- Carries a bundle of up to seven cables, none thicker than 5 mm, past the battery of an indoor cart.
- The cables have plugs on both ends, so they are laid in sideways, not threaded.
- The bundle's middle runs 67 mm above a 6 mm steel floor plate, and is 17 mm across.
- The plate has a slot of 4.3 x 20.3 mm under the bundle, with the long side across the cables. It belongs to a welded frame.
- A split rubber grommet for a 24 mm hole in 4 mm sheet protects the cables.
- Covers lie 104.5 mm above the plate.
- Load: a tug of 50 N along the cables.
- Quantity: 1,200 a year.

The grommet and the floor slot both suit 4 mm sheet, so this is a flat upright, laser-cut in S235 and welded in.

A tenon, 20 mm wide and 5 mm long, drops into the slot. It places the bracket and stops 1 mm short of the plate's underside. The eye is 24 mm for the grommet, centred 67 mm up, and the grommet leaves about 20 mm for the 17 mm bundle. An 8 mm mouth runs from the eye to the top edge, so each 5 mm cable drops in from above with its plugs already fitted.

The upright is 34 mm wide, which leaves 5 mm of steel beside the eye, and 84 mm tall, about 20 mm under the covers. The top corners are rounded. A 50 N tug bends its foot to 50 x 67 / 91 = 37 N/mm².

The model, in FreeCAD:

```python
"""Loom bracket. The loom is laid into its eye from above.

Drawn lying flat: y points up from the floor plate's top, and z runs along the cables.
BASE_Z, BASE_TOP and LOOM_Z are heights above the ground that the cart stands on.
"""

import math

import FreeCAD as App
import Part
from FreeCAD import Vector

PLATE = 4
HEAVY = 6
BASE_Z = 85
BASE_TOP = BASE_Z + HEAVY
TENON_L = 20
TENON_H = 5
LOOM_Z = 158
LOOM_HOLE = 24
LOOM_W = 34
LOOM_MOUTH = 8

CORNER_R = 12

z = -PLATE / 2
side = LOOM_W / 2
tenon = TENON_L / 2
mouth = LOOM_MOUTH / 2
eye_y = LOOM_Z - BASE_TOP
top = eye_y + LOOM_W / 2
mouth_y = eye_y + math.sqrt((LOOM_HOLE / 2) ** 2 - mouth ** 2)

# Centre of the rounded top corners, and the middle of their arcs
corner_x = side - CORNER_R
corner_y = top - CORNER_R
mid_x = corner_x + CORNER_R * math.sqrt(0.5)
mid_y = corner_y + CORNER_R * math.sqrt(0.5)

right_lip = Part.makePolygon([
    Vector(mouth, mouth_y, z),
    Vector(mouth, top, z),
    Vector(corner_x, top, z),
])
right_corner = Part.Arc(
    Vector(corner_x, top, z), Vector(mid_x, mid_y, z), Vector(side, corner_y, z)
).toShape()
foot = Part.makePolygon([
    Vector(side, corner_y, z),
    Vector(side, 0, z),
    Vector(tenon, 0, z),
    Vector(tenon, -TENON_H, z),
    Vector(-tenon, -TENON_H, z),
    Vector(-tenon, 0, z),
    Vector(-side, 0, z),
    Vector(-side, corner_y, z),
])
left_corner = Part.Arc(
    Vector(-side, corner_y, z), Vector(-mid_x, mid_y, z), Vector(-corner_x, top, z)
).toShape()
left_lip = Part.makePolygon([
    Vector(-corner_x, top, z),
    Vector(-mouth, top, z),
    Vector(-mouth, mouth_y, z),
])
eye = Part.Arc(
    Vector(-mouth, mouth_y, z), Vector(0, eye_y - LOOM_HOLE / 2, z), Vector(mouth, mouth_y, z)
).toShape()

outline = Part.Wire(
    right_lip.Edges + [right_corner] + foot.Edges + [left_corner] + left_lip.Edges + [eye]
)
bracket = Part.Face(outline).extrude(Vector(0, 0, PLATE))

result = bracket
Part.show(result)
```
